The fork at the end of a robot's forearm needs a cover on each side, over belts, pulleys and wiring. One part should fit both sides: 1,200 a year.

Datum: wrist axis on the fork's flat side face; x toward the tool, z outward; y points up on the right side and down on the left. M3 threads are at (-202, ±43), (-78, ±43.5), (0, ±41.5) and (41.5, 0). The face is 102 wide, from x -209 to a round end of radius 47.

Pulleys stand 11 high at the wrist axis. The end of a motor, 32 across, stands 16 high at (-115, 22) on the left side and at (-170, 22) on the right. Behind x -107 the sockets' bracket stands 31 high. The sockets face the tool, between y -37 and -6 and z 16 and 30, and stick out 6 mm. Customers' plugs, up to 33 x 16.5, need room in front of them.

No load but knocks. Mains-voltage wiring lies inside.

At 1,200 a year, with a rounded shape and wiring inside, the cover is moulded in flame-retardant ABS with 2 mm walls.

- **Height:** 34 mm over the sockets, then a hollow ramp down to 14 at the wrist. That clears the 11 mm pulleys by 1 mm and keeps the hand's end slim.
- **Sockets:** a recess starts at x = -104, with a window of 33 by 15 mm in its rear wall. Plugs lie in the recess. The window faces along the part, so the mould needs a slide.
- **Both sides:** the screws are symmetrical about y = 0. One moulding then has its window high on the left and low on the right.
- **Fitting:** the cover is set down 6 mm toward the tool and slid back, so that its window passes over the sockets.
- **Screws:** seven seats, 3 mm thick, lie in notches open to the outside, which draw with the mould.

The model, in CadQuery:

```python
"""Fork cover. Here the wrist axis is at x = 650; y and z are the brief's."""

import math
import cadquery as cq

FOREARM = 650
COVER_DRAFT = 2.5
HEAD_X = 441
HEAD_HALF = 51
TIP_R = 47
FORK_COVER_SCREWS = [(448, 43, 135), (448, -43, -135), (572, 43.5, 90), (572, -43.5, -90), (650, 41.5, 90), (650, -41.5, -90), (691.5, 0, 0)]  # with the way each notch opens
FORK_COVER_LOW, FORK_COVER_HIGH, FORK_COVER_SLOPE, THIN_WALL, NOTCH_SEAT = 14, 34, 4, 2, 3
RECESS_X, RECESS_EDGE, RECESS_WINDOW = 546, 3, (-37.5, -4.5, 15.4, 30.4)


def polar(r, angle, centre=(0, 0)):
    return centre[0] + r * math.cos(math.radians(angle)), centre[1] + r * math.sin(math.radians(angle))


def outline(circles, grow=0, plane="XY", origin=(0, 0, 0)):
    """A band laid anticlockwise round circles (x, y, r); a negative radius is a hollow."""
    circles = [(cq.Vector(x, y), r + grow) for x, y, r in circles]
    pairs = list(zip(circles, circles[1:] + circles[:1]))
    normals = [math.atan2((b - a).y, (b - a).x) - math.acos(max(-1, min(1, round((r - s) / (b - a).Length, 12)))) for (a, r), (b, s) in pairs]
    band = cq.Workplane(plane, origin=origin)
    for k, (a, r) in enumerate(circles):
        first, last = normals[k - 1], normals[k]
        sweep = (last - first) % math.tau if r > 0 else -((first - last) % math.tau)
        start, middle, end = [a + cq.Vector(math.cos(t), math.sin(t)) * r for t in (first, first + sweep / 2, last)]
        band = band.lineTo(start.x, start.y) if k else band.moveTo(start.x, start.y)
        band = band.threePointArc((middle.x, middle.y), (end.x, end.y))
    return band.close()


def oblong(x0, x1, y0, y1, r):
    return [(x1 - r, y0 + r, r), (x1 - r, y1 - r, r), (x0 + r, y1 - r, r), (x0 + r, y0 + r, r)]


def head_shape(x=HEAD_X, r=7):
    return [(FOREARM, 0, TIP_R), (x + r, HEAD_HALF - r, r), (x + r, r - HEAD_HALF, r)]


def sunk(circles, floor, top, grow=0, draft=2):
    """A pocket with draft that has its outline at the floor."""
    lean = (top - floor) * math.tan(math.radians(draft))
    return outline(circles, grow + lean).extrude(top - floor, taper=draft).mirror("XY").translate((0, 0, top))


def notches(screws, wall):
    return [sunk([(x, y, 3.4), (*polar(20, way, (x, y)), 6 + 8 * (way % 90 > 0))], NOTCH_SEAT if not wall else -1, 40, wall) for x, y, way in screws]


def screw_pins(screws):
    pin = cq.Solid.makeCone(1.75, 1.7, NOTCH_SEAT)
    return cq.Workplane().pushPoints([(x, y) for x, y, way in screws]).eachpoint(lambda place: pin.moved(place))


def fork_cover_body(wall):
    """High over the motors, with bevelled edges; a ramp down to the wrist; a recess for the user's sockets."""
    low, high = FORK_COVER_LOW, FORK_COVER_HIGH
    crown = cq.Location((RECESS_X, 0, high), (0, 1, 0), -FORK_COVER_SLOPE)
    tail = high - 130 * math.tan(math.radians(FORK_COVER_SLOPE))
    side_view = [(720, -20, 5), (720, low - 5, 5), (614, low + 70, -70), (RECESS_X + 4, high - 40, 40), (RECESS_X - 130, tail - 5, 5), (RECESS_X - 130, -60, 5)]
    body = (
        outline(head_shape(), -wall)
        .extrude(high + 5, taper=COVER_DRAFT)
        .intersect(outline(side_view, -wall, "XZ", (0, 70, 0)).extrude(140))
    )
    # the rim of the top, without the lines that cross it
    body = body.faces().filter(lambda f: f.normalAt().z > 0.5).edges("(not |Y) or <X").fillet(4.5 - wall)
    bevel = cq.Workplane(origin=(-25, 0, -wall)).box(210, 60, 20 + wall, centered=(True, True, False)).val()
    for way in (1, -1):
        body = body.cut(cq.Workplane(obj=bevel.moved(crown * cq.Location((0, way * 39, 0), (1, 0, 0), -45 * way))))
    body = body.cut(sunk(oblong(RECESS_X, 720, -90, -RECESS_EDGE, 1), low + 0.4 - wall, high + 5, wall, draft=1))
    for notch in notches(FORK_COVER_SCREWS, wall):
        body = body.cut(notch)
    return body


def fork_cover_window():
    window = sunk(oblong(*RECESS_WINDOW, 1.5), -THIN_WALL - 0.6, 1, draft=1)
    return cq.Workplane(obj=window.val().moved(cq.Plane.named("YZ", (RECESS_X, 0, 0)).location))


result = (
    fork_cover_body(0)
    .cut(fork_cover_body(THIN_WALL))
    .cut(screw_pins(FORK_COVER_SCREWS))
    .cut(fork_cover_window())
)
```
